The rear door of a small aircraft cabin has a thin formed ABS skin that needs a flat, stiff edge. Design that edge piece; three a year. Its outline is the cabin's own oval at that station, about 1.07 m wide and 1.64 m high, supplied as a curve. Take the door's centreline and the latch's height as datum. The latch tube, 20 mm across, passes at 412 mm to one side and is bonded in. Two hinge leaves lie on the other side, each with two M5 screws, at 504 mm out and at heights −92, −78, +398 and +412 mm. A foam seal presses on the front face along a track 50 to 60 mm inside the outline, with about 0.2 kN in all. The skin's lap strip is bonded behind.

This is a flat ring with holes, so it is CNC-routed from sheet and needs no mould. A laser would melt the edges of ABS this thick and give off hydrogen cyanide. I choose 5 mm ABS because it bonds to the ABS skin and moves with it in heat.

The seal's track ends 60 mm inside the outline, so the ring is 65 mm wide and leaves 5 mm beyond the foam. The hinge screws also fall within the band, about 20 mm inside the outline. Their four holes are 5.5 mm.

The latch lies further in than the band reaches: at that height the inner edge is about 470 mm from the centreline, and the tube is at 412. A rounded lug, 60 mm high, runs inward to 382 mm and surrounds the tube. Its hole is 20.4 mm, which leaves 0.2 mm all round for glue.

The part in CadQuery (millimetres):

```python
"""Door rim. x runs across from the door's centreline and y up, from 232 mm below the latch; the front face is at z = 5."""

import math
import cadquery as cq

EGG = [  # level w, centre u, half length, half width
    (-707, 90, 0, 0), (-677, 69, 318, 272), (-589, 13, 595, 463), (-450, -59, 805, 555), (-269, -123, 937, 588),
    (-58, -154, 998, 603), (169, -135, 1000, 607), (395, -63, 953, 594), (606, 52, 860, 562), (787, 188, 716, 508),
    (927, 316, 519, 407), (1014, 407, 273, 233), (1044, 439, 0, 0)]
EGG_FULL, EGG_TAPER = 2.4, 0.15  # fullness of the plan, and how much wider its rear is
EGG_BANDS, EGG_POINTS, EGG_POLE = 24, 32, 1.5
BOND = 0.2
FAR = 1400
FORMER_T = 5  # formers
RIM_WIDE = 65
JAMB_U, DOOR_GAP = 560, 8  # door
RIM_U = JAMB_U + FORMER_T + DOOR_GAP
PORTAL_MID = 232
HINGE_X, HINGE_W = -556, (130, 620)
LEAF_SCREW_X = 52
LEAF_SCREW_Z = (10, 24)
LATCH_X = 412
LATCH_TUBE = (20, 2.5)
CLEAR = {3: 3.4, 4: 4.5, 5: 5.5, 6: 6.6, 8: 9, 10: 11}


def sin(degrees):
    return math.sin(math.radians(degrees))


def cos(degrees):
    return math.cos(math.radians(degrees))


def tan(degrees):
    return math.tan(math.radians(degrees))


def polar(radius, degrees):
    return radius * cos(degrees), radius * sin(degrees)


def egg_row(latitude):
    """Level, centre and half sizes on one smooth wave through the rows."""
    rows = EGG + [(w, u, -a, -b) for w, u, a, b in EGG[-2:0:-1]]
    halves = [(latitude - 360 * k / len(rows)) / 2 + 1e-9 for k in range(len(rows))]
    return [sum(row[i] * sin(len(rows) * h) / (len(rows) * tan(h)) for row, h in zip(rows, halves)) for i in range(4)]


def egg_point(latitude, longitude):
    w, u, a, b = egg_row(latitude)
    x, y = polar((abs(cos(longitude)) ** EGG_FULL + abs(sin(longitude)) ** EGG_FULL) ** (-1 / EGG_FULL), longitude)
    return cq.Vector(b * x * (1 + EGG_TAPER * y), u + a * y, w)


def egg(start=90):
    """The cabin's body, lofted in bands that close at the longitude start."""
    rings = []
    for i in range(2 * EGG_BANDS + 1):
        latitude = EGG_POLE + (90 - EGG_POLE) * i / EGG_BANDS
        points = [egg_point(latitude, start + 360 * k / EGG_POINTS) for k in range(EGG_POINTS)]
        edge = cq.Edge.makeSpline(points, periodic=True, parameters=list(range(EGG_POINTS + 1)))
        rings.append(cq.Wire.assembleEdges([edge]))
    bands = [
        face
        for k in range(0, 2 * EGG_BANDS, 2)
        for face in cq.Solid.makeLoft(rings[k:k + 3]).Faces()
        if face.geomType() != "PLANE"
    ]
    ends = [cq.Face.makeFromWires(rings[0]), cq.Face.makeFromWires(rings[-1])]
    return cq.Solid.makeSolid(cq.Shell.makeShell(ends + bands))


def across_u(u):
    """The outline of the skin on a plane across the cabin."""
    plane = cq.Face.makePlane(2 * FAR, 2 * FAR, (0, u, 0), (0, -1, 0))
    return egg().intersect(plane).clean().Faces()[0].outerWire()


def seam(edge, inset=0):
    """Points (x, w) along an outline of the skin, smaller by the inset."""
    middle, points = edge.BoundingBox().center, []
    for k in range(72):
        place, tangent = edge.positionAt(k / 72), edge.tangentAt(k / 72)
        normal = cq.Vector(-tangent.z, 0, tangent.x)
        point = place + normal * math.copysign(inset, normal.dot(middle - place))
        points.append((point.x, point.z))
    return points


def leaf_screws(side):
    """Screws of the fixed (-1) or the moving (1) hinge leaves, as (x, w)."""
    return [(HINGE_X + LEAF_SCREW_X, w + side * z) for w in HINGE_W for z in LEAF_SCREW_Z]


outline = across_u(RIM_U)
rim = (
    cq.Workplane("XY")
    .spline(seam(outline), periodic=True, makeWire=True)
    .spline(seam(outline, RIM_WIDE), periodic=True, makeWire=True)
    .extrude(FORMER_T)
)

# lug for the latch
lug = cq.Workplane("XY").center(LATCH_X + 40, PORTAL_MID).slot2D(80 + 60, 60).extrude(FORMER_T)
latch_hole = cq.Workplane("XY").center(LATCH_X, PORTAL_MID).circle(LATCH_TUBE[0] / 2 + BOND).extrude(FORMER_T)
screw_holes = cq.Workplane("XY").pushPoints(leaf_screws(1)).circle(CLEAR[5] / 2).extrude(FORMER_T)

result = rim.union(lug).cut(latch_hole).cut(screw_holes)
```
